Two magnet rings at the tail of a motor shaft generate the speed and position signals; this hub carries them. Distances run from the shaft's shoulder toward its end.
- Shaft: 15.96 across from 0 to 28, then 12; a flat 1 deep and 6 long is centred at 22.
- Speed ring: 36 x 28 bore x 10 long, from 9 to 19, magnetised radially.
- Position ring: 36 x 28 bore x 3 long, from 25 to 28; a sensor board lies 1 behind it.
- Both rings must keep their angle to the shaft's flat.
- A fixed stator of 37 bore surrounds the speed ring.
- 3,000 rpm, quick reversals, warm and dry.
- 1,500 a year. The hub must come off again for service.

Steel is the choice because the radially magnetised ring needs iron behind it to close its flux. Free-cutting 11SMnPb30 turns quickly from bar; the hub is then cross-tapped in a jig and blackened.

It is a sleeve 28 mm long with a 16 mm bore, which slides onto the seat and stops at the shoulder, so both rings land at their distances without setting. The outside is 27.9 mm, leaving 0.05 mm all round for glue.

Between the rings stands a 32 mm collar, 6 mm wide. Each ring is pushed on from its own end until it meets the collar. The collar also gives the M4 set screw 8 mm of thread, where the plain sleeve has only 6. The screw bears on the shaft's flat, which fixes the angle and still lets the hub come off. At 32 mm the collar stays below the rings, so it can't touch the stator.

The model, in build123d:

```python
"""Tacho hub."""

from build123d import *

LEAD_IN = 0.5
TACHO_SEAT_D = 16
TACHO_SEAT_AT = 261
TAIL_AT = 289
TACHO_STACK = 8
TACHO_AT = 271
RING_BORE = 28
TACHO_RING_L = 10
POSITION_RING_L = 3
HUB_COLLAR_D = 32
GLUE_GAP = 0.1
TACHO_RING_AT = TACHO_AT + (TACHO_STACK - TACHO_RING_L) / 2
POSITION_RING_AT = TAIL_AT - POSITION_RING_L
SET_SCREW_AT = (TACHO_RING_AT + TACHO_RING_L + POSITION_RING_AT) / 2
UP = (Align.CENTER, Align.CENTER, Align.MIN)


def beside_shaft(r, z):
    """A plane along the shaft on its +x side, with x along the axis."""
    return Plane((r, 0, z), x_dir=(0, 0, 1), z_dir=(1, 0, 0))


HUB_L = TAIL_AT - TACHO_SEAT_AT
HUB_COLLAR = (TACHO_RING_AT + TACHO_RING_L - TACHO_SEAT_AT, POSITION_RING_AT - TACHO_SEAT_AT)

with BuildPart() as hub:
    Cylinder((RING_BORE - GLUE_GAP) / 2, HUB_L, align=UP)
    Hole(TACHO_SEAT_D / 2)
    chamfer(hub.edges().filter_by(GeomType.CIRCLE), LEAD_IN)
    with BuildSketch(Plane.XY.offset(HUB_COLLAR[0])):
        Circle(HUB_COLLAR_D / 2)
        Circle(TACHO_SEAT_D / 2, mode=Mode.SUBTRACT)
    extrude(amount=HUB_COLLAR[1] - HUB_COLLAR[0])
    with Locations(beside_shaft(0, SET_SCREW_AT - TACHO_SEAT_AT)):
        Cylinder(4 / 2, HUB_COLLAR_D, align=UP, mode=Mode.SUBTRACT)

result = hub.part
```
